On each side of an underwater dredging robot, a boss in the hull holds the pin on which the bucket's lift arm turns. Measured outward from the robot's centreline, the boss passes through two 8 mm hull plates, at 302 to 310 mm and 340 to 348 mm, whose holes are cut to suit it. The pin has a 20 mm shank and a 25 mm shoulder; a nut on the inboard end, tightened to 100 N·m over a 37 mm washer, pulls the shoulder against the boss. The arm's bush flange begins at 378 mm and needs 0.8 mm of play. One ram can load the pin with 20 kN across its axis, at 386 mm. Both sides must line up after the hull is welded. Forty are needed a year.

The pin hangs outside both hull plates, so the boss works as a short cantilever. From the outer plate's face at 348 mm to the load is 38 mm, which gives 20 kN × 38 mm = 760 N·m. A 50 mm bar with a 20.1 mm bore has a section modulus of 11,950 mm³, so the stress is 64 MPa. S355 carries that easily and welds well to the hull plates.

It is turned and parted off, 79.2 mm long. It runs from 298 mm, where 4 mm stands proud for the weld and the nut's washer, to 377.2 mm, which leaves the arm its 0.8 mm. The outboard end face backs the pin's shoulder. Welding would pull two finished bores out of line, so both bosses are welded in one jig and then reamed together, before the suction elbow that lies between them on the same axis is welded in. A bore turned at its finished 20.1 mm would leave the reamer nothing to cut, so each boss is turned with a 19 mm bore. Only after welding are both bored in line to 19.8 mm, because a reamer follows the hole it finds, and then reamed to 20.1 mm and chamfered there. The boring cleans up a bore that the welds have pulled up to 0.4 mm off line. The last chamfers lead the pin in; those of the turned bore reach only 19.6 mm, and are cut away.

The part in build123d (millimetres):

```python
"""Pivot boss. z = 0 is its inboard end, 298 mm from the robot's centreline, and z runs outward."""

import math
from functools import cache
from build123d import *

HULL_X = 302
PIVOT_SHANK = 20
BOSS_D = 50
BUSH_FLANGE = 2
PIVOT_PLAY = 0.8
ARM_T = 12
BUCKET_X = 400
CHEEK_T = 8
MOUTH_X = BUCKET_X - CHEEK_T


def bend(before, corner, after, r):
    """Start, middle and end of the arc that rounds a corner."""
    a, b = (before - corner).normalized(), (after - corner).normalized()
    half = math.radians(a.get_angle(b)) / 2
    return corner + a * r / math.tan(half), corner + (a + b).normalized() * (r / math.sin(half) - r), corner + b * r / math.tan(half)


def outline(*corners, chamfers=False):
    """A polygon; a third number rounds that corner, or chamfers it."""
    spots, runs, edges = [Vector(c[0], c[1]) for c in corners], [], []
    for k, (spot, corner) in enumerate(zip(spots, corners)):
        near = spots[k - 1], spots[(k + 1) % len(spots)]
        if len(corner) < 3:
            runs.append([spot])
        elif chamfers:
            runs.append([spot + (p - spot).normalized() * corner[2] for p in near])
        else:
            runs.append(bend(near[0], spot, near[1], corner[2]))
    for run, following in zip(runs, runs[1:] + runs[:1]):
        if len(run) > 1:
            edges.append(Edge.make_three_point_arc(*run) if len(run) == 3 else Edge.make_line(*run))
        if (following[0] - run[-1]).length > 1e-6:
            edges.append(Edge.make_line(run[-1], following[0]))
    face = Face(Wire(edges))
    return face if face.normal_at().Z > 0 else -face


def section(*corners):
    """Half section of a round piece about z: (diameter, z) or (diameter, z, chamfer)."""
    return Plane.XZ * outline(*((c[0] / 2, *c[1:]) for c in corners), chamfers=True)


@cache
def make_sleeve(bore, outside, length):
    with BuildPart() as sleeve:
        revolve(section((bore, 0, 0.3), (outside, 0, 0.5), (outside, length, 0.5), (bore, length, 0.3)), Axis.Z)
    return sleeve.part


BOSS_LENGTH = MOUTH_X - ARM_T - BUSH_FLANGE - PIVOT_PLAY - HULL_X + 4

# The bore is turned 1 under the shank; once welded, both sides are bored in line to 19.8 and reamed to 20.1
result = make_sleeve(PIVOT_SHANK - 1, BOSS_D, BOSS_LENGTH)
```
